Closure for a 6 mL sample vessel that is spun in a centrifuge, upright or leaning. Heights are from the vessel's rim.

- Neck thread: 18 x 1.5 mm, two starts, right hand, from the rim to 6 mm below.
- Neck bore: 15.2 mm at the rim, 14.85 mm at 3 mm below, then narrowing 0.5 degree a side.
- The rim is the stop when closed.
- Liquid stands 7.8 mm below the rim. In a leaning rotor it climbs one side and presses on the closure with up to about 2.6 bar, but stays off the axis. It must not reach the thread.
- Air must enter as the vessel empties.
- Room: 23.5 mm across, 4 mm above the rim.
- Opened and closed with gloves, at no more than 500 N mm.
- Touches watery samples, pH 1 to 9, and 70% ethanol, at 4 to 40 °C.
- Single use; 1,000,000 a year.

Keeping liquid out of the thread calls for a seal inside the neck, so a plug lip reaches 4.4 mm down. It stands 0.14 mm over the bore, on the diameter, and its outside tapers in at the end to find the mouth. Polypropylene is soft enough to bend into that fit and stands up to the samples and ethanol.

Air enters through a hole on the axis, where the liquid does not come. At 0.4 mm it holds back 4 × 0.072 / 0.0004 = 720 Pa, about 70 mm of water. It is a vent and no seal, so the vessel must stay upright. The hole widens to 1.2 mm inside, so a conical pin can mould it.

The ceiling is 1.2 mm thick and lands on the rim. Outside, 32 round ribs give gloves a grip within 22.2 mm, and they run along the mould's draw. The core forms lip and thread and unscrews. Closing torque, estimated at 350 N mm, and the lip's hold at 2.6 bar remain to be tested.

The model, in FreeCAD:

```python
"""Cap, upright. z = 0 is the skirt's open end; the vessel's rim meets the ceiling at z = 10.6."""

import FreeCAD as App
import Part
from FreeCAD import Vector
from math import radians, tan

WALL = 1.05
DRAFT = 0.5
SLOPE = tan(radians(DRAFT))
ROOT_ROUND = 0.5  # inside corners
LEAD_IN = 0.15
CAP_TOP = 1.2
BODY_D = 17  # the vessel's outside without its thread, taken up to the rim
BORE_D = BODY_D - 2 * WALL
THREAD_D = 18
PITCH = 1.5
STARTS = 2
TURNS = 2
THREAD_L = STARTS * PITCH * TURNS
CAP_D, CAP_H, CAP_DRAFT, CAP_ROUND = 22.2, 11.8, 0.6, 1.2
CEILING = CAP_H - CAP_TOP
BAND_H, BAND_STEP = 1.1, 0.05
CAP_RIBS, CAP_RIB_D, CAP_RIB_H, CAP_RIB_TOP = 32, 1.5, 0.4, 10.6
SKIRT_D = 19  # clears the thread
VENT_D, VENT_ROOT_D = 0.4, 1.2  # a pinhole: it holds back 70 mm of water
LIP_H, LIP_LAND, LIP_T, LIP_NOSE = 4.4, 3.6, 0.7, 0.3  # plug seal: it enters before the rim lands on the ceiling
LIP_GRIP = 0.14  # over the neck's bore, on the diameter


def corner(shape, r, z):
    return [e for e in shape.Edges if isinstance(e.Curve, Part.Circle)
            and abs(e.Curve.Radius - r) < 1e-4 and abs(e.Curve.Center.z - z) < 1e-4]


skirt_r = CAP_D / 2 - BAND_STEP - CAP_RIB_H
top_r = skirt_r - (CAP_H - BAND_H) * tan(radians(CAP_DRAFT))
thread_z, lip_r = CEILING - THREAD_L, (BORE_D + LIP_GRIP) / 2

rib_l = CAP_RIB_TOP - BAND_H / 2
rib = Part.makeCylinder(CAP_RIB_D / 2, rib_l)
rib = rib.makeFillet(CAP_RIB_D / 2 - BAND_STEP, corner(rib, CAP_RIB_D / 2, rib_l))
rib.Placement = App.Placement(
    Vector(skirt_r + CAP_RIB_H - CAP_RIB_D / 2, 0, BAND_H / 2),
    App.Rotation(Vector(0, 1, 0), -CAP_DRAFT) * App.Rotation(Vector(0, 0, 1), 180))

points = [(SKIRT_D / 2, 0), (CAP_D / 2, 0), (CAP_D / 2, BAND_H), (skirt_r, BAND_H), (top_r, CAP_H),
          (VENT_D / 2, CAP_H), (VENT_ROOT_D / 2, CEILING), (lip_r - LIP_T - LEAD_IN, CEILING),
          (lip_r - LIP_T, CEILING - LIP_H), (lip_r - LIP_NOSE, CEILING - LIP_H),
          (lip_r - LIP_LAND * SLOPE, CEILING - LIP_LAND), (lip_r, CEILING),
          (THREAD_D / 2, CEILING), (THREAD_D / 2, thread_z)]
section = Part.Face(Part.makePolygon([Vector(x, 0, z) for x, z in points + points[:1]]))
cap = section.revolve(Vector(0, 0, 0), Vector(0, 0, 1), 360)
cap = cap.makeFillet(CAP_ROUND, corner(cap, top_r, CAP_H))
cap = cap.makeFillet(ROOT_ROUND, corner(cap, lip_r - LIP_T - LEAD_IN, CEILING))
ribs = [rib.rotated(Vector(0, 0, 0), Vector(0, 0, 1), i * 360 / CAP_RIBS) for i in range(CAP_RIBS)]
cap = cap.fuse(ribs).removeSplitter()

result = cap
Part.show(result)
```
